Design the housing that holds one end of a cart's wheel axle, used on both sides of each wheel, 320 a year. Along the axle, from the wheel's middle plane, a roller bearing 55 x 100 x 25 stands from 89 to 114 mm, its nut ends at 125 mm, and there is room from 60 to 145 mm. A 64 x 80 x 8 seal runs on the wheel side, and a bolted cover closes the other. The cart offers two milled seats at right angles, above and beside the axle, each 105 mm from its axis. Each is flat from 74 to 144 mm along the axle and, across it, from 84 mm on the corner's side to 100 mm on the other, with an M16 thread at 83 mm on that far side, 102.5 mm from the middle plane. Load is 13 kN upward and 9 kN fore and aft. Dust and water get near, and grease is renewed in place.

An L-shaped casting fits the two seats, and 320 a year repay a pattern. Ductile iron tolerates the shocks of rail joints better than grey iron. The shape is alike about its diagonal, so one pattern serves both sides of the wheel.

A boss 140 mm across and 65 mm wide holds the bearing. A 30 mm web joins it to two feet, which are 22 mm thick under the screw heads. The outer corner is cut off by 24 mm, so the feet end 81 mm from the axis, short of where the seats run out.

The bore is 80 mm for the seal, then 100 mm for 47 mm: the bearing, 1 mm on each side of it for locating rings, and 20 mm for the cover's spigot. Four M8 threads take the cover. Fresh grease enters at mid-width, and a second M6 port between seal and bearing lets spent grease out, through a relief valve that opens at 0.3 bar and keeps dust and water out. The mould parts at mid-width, with 1.5 degrees of draft each way.

The model, in CadQuery:

```python
"""Bearing housing.

z runs along the axle, away from the wheel, from the housing's inner face, which stands 70 mm from the wheel's middle plane.
The axle's axis is x = y = 0, and the two seats lie at x = 105 and y = 105.
"""

import math
import cadquery as cq

PITCH = {3: 0.5, 4: 0.7, 5: 0.8, 6: 1, 8: 1.25, 10: 1.5, 12: 1.75, 16: 2}
CORE = {3: 2.5, 4: 3.3, 5: 4.2, 6: 5, 8: 6.8, 10: 8.5, 12: 10.2, 16: 14}
CLEAR = {3: 3.4, 4: 4.5, 5: 5.5, 6: 6.6, 8: 9, 10: 11, 12: 13.5, 16: 17.5}
DRAFT, CAST_R = 1.5, 4
LAND_D = 64
ROLLER = (55, 100, 25)  # spherical roller bearing 22211
ROLLER_U = 89
RING_T = 1
AXLE_SEAL = (LAND_D, 80, 8)
HOUSING_U, HOUSING_W, HOUSING_D, HOUSING_WEB = 70, 65, 140, 30
SEAT_H, FOOT_T, FOOT_END, FOOT_SCREW, FOOT_CUTTER, FOOT_CORNER = 105, 22, 100, 83, 16, 30
RELIEF_VALVE_Z = (AXLE_SEAL[2] + ROLLER_U - RING_T - HOUSING_U) / 2  # between seal and bearing
HOUSING_STEP = ROLLER_U - RING_T - HOUSING_U
COVER_PCD = 120

# (r, z) outline of the bore, its outside corners chamfered
HOUSING_BORE = [
    (0, 0),
    (AXLE_SEAL[1] / 2 + 1, 0),
    (AXLE_SEAL[1] / 2, 1),
    (AXLE_SEAL[1] / 2, HOUSING_STEP),
    (ROLLER[1] / 2, HOUSING_STEP),
    (ROLLER[1] / 2, HOUSING_W - 1),
    (ROLLER[1] / 2 + 1, HOUSING_W),
    (0, HOUSING_W),
]
FOOT_SEAT = [(-FOOT_END - FOOT_CUTTER, SEAT_H - FOOT_T - FOOT_CUTTER / 2), (12 - FOOT_SCREW, SEAT_H - FOOT_T - FOOT_CUTTER / 2)]
COVER_THREAD, NIPPLE_THREAD, FOOT_INSET, STOCK = 16, 8, 6, 2.5


def housing_casting():
    """Boss, two feet at right angles and the web between them, drafted from the middle plane."""
    face, back, web = SEAT_H + STOCK + 0.5, SEAT_H - FOOT_T - 2, FOOT_SCREW - 31
    middle = HOUSING_W / 2
    top_r = HOUSING_D / 2 - middle * math.tan(math.radians(DRAFT))

    boss = (
        cq.Workplane("XZ")
        .polyline([(0, middle), (HOUSING_D / 2, middle), (top_r, HOUSING_W), (0, HOUSING_W)])
        .close()
        .revolve(360, (0, 0, 0), (0, 1, 0))
    )
    feet = (
        cq.Workplane("XY", origin=(0, 0, middle))
        .moveTo(-FOOT_END, back)
        .lineTo(back - 20, back)
        .tangentArcPoint((back, back - 20), relative=False)
        .lineTo(back, -FOOT_END)
        .lineTo(face, -FOOT_END)
        .lineTo(face, face - FOOT_CORNER)
        .lineTo(face - FOOT_CORNER, face)
        .lineTo(-FOOT_END, face)
        .close()
        .extrude(middle - FOOT_INSET, taper=DRAFT)
    )
    panel = (
        cq.Workplane("XY", origin=(0, 0, middle))
        .polyline([(-web, 0), (0, -web), (back + 8, -web), (back + 8, back + 8), (-web, back + 8)])
        .close()
        .extrude(HOUSING_WEB / 2, taper=DRAFT)
    )

    def hollow(edge):
        """The edges in the casting's inside corners, all of them around the web."""
        c = edge.Center()
        height = abs(c.z - middle)
        if abs(height - HOUSING_WEB / 4) < 0.1:  # upright, at the web's ends
            return True
        return abs(height - HOUSING_WEB / 2) < 0.1 and min(c.x, c.y) > 1 - web

    casting = boss.union(feet).union(panel).mirror("XY", (0, 0, middle), union=True)
    return casting.edges().filter(hollow).fillet(CAST_R)


# alike about its diagonal, so it serves on both sides of a wheel
housing = housing_casting().intersect(
    cq.Workplane("XY").box(300, 300, 300).translate((SEAT_H - 150, SEAT_H - 150, 0))
)

# seats of the screw heads
start, end = FOOT_SEAT
seat_x, seat_y = (start[0] + end[0]) / 2, start[1]
seat_length = end[0] - start[0] + FOOT_CUTTER
for x, y, angle in ((seat_x, seat_y, 0), (seat_y, seat_x, 90)):
    housing = housing.cut(
        cq.Workplane("XY", origin=(x, y, 0)).slot2D(seat_length, FOOT_CUTTER, angle).extrude(HOUSING_W)
    )

housing = housing.cut(
    cq.Workplane("XZ").polyline(HOUSING_BORE).close().revolve(360, (0, 0, 0), (0, 1, 0))
)

# foot screws
housing = housing.cut(
    cq.Workplane("XZ", origin=(-FOOT_SCREW, SEAT_H, HOUSING_W / 2)).circle(CLEAR[16] / 2).extrude(FOOT_T + 1)
).cut(
    cq.Workplane("YZ", origin=(SEAT_H, -FOOT_SCREW, HOUSING_W / 2)).circle(CLEAR[16] / 2).extrude(-FOOT_T - 1)
)

# blind threads for the cover, drilled three pitches deeper
housing = (
    housing.copyWorkplane(cq.Workplane("XY", origin=(0, 0, HOUSING_W)))
    .polarArray(COVER_PCD / 2, 45, 360, 4)
    .cboreHole(CORE[8], 8, COVER_THREAD, COVER_THREAD + 3 * PITCH[8])
)

# grease nipple, and the hole where spent grease leaves through a relief valve, which opens at 0.3 bar and so puts 54 N on the 64 x 80 seal
for z, bore in ((HOUSING_W / 2, ROLLER[1]), (RELIEF_VALVE_Z, AXLE_SEAL[1])):
    outside = cq.Workplane(cq.Plane((0, 0, z), (1, -1, 0), (-1, -1, 0))).workplane(offset=HOUSING_D / 2 + 1)
    housing = (
        housing.copyWorkplane(outside)
        .pushPoints([(0, 0)])
        .cboreHole(CORE[6], 6, NIPPLE_THREAD + 1, (HOUSING_D - bore) / 2 + 3)
    )

result = housing
```
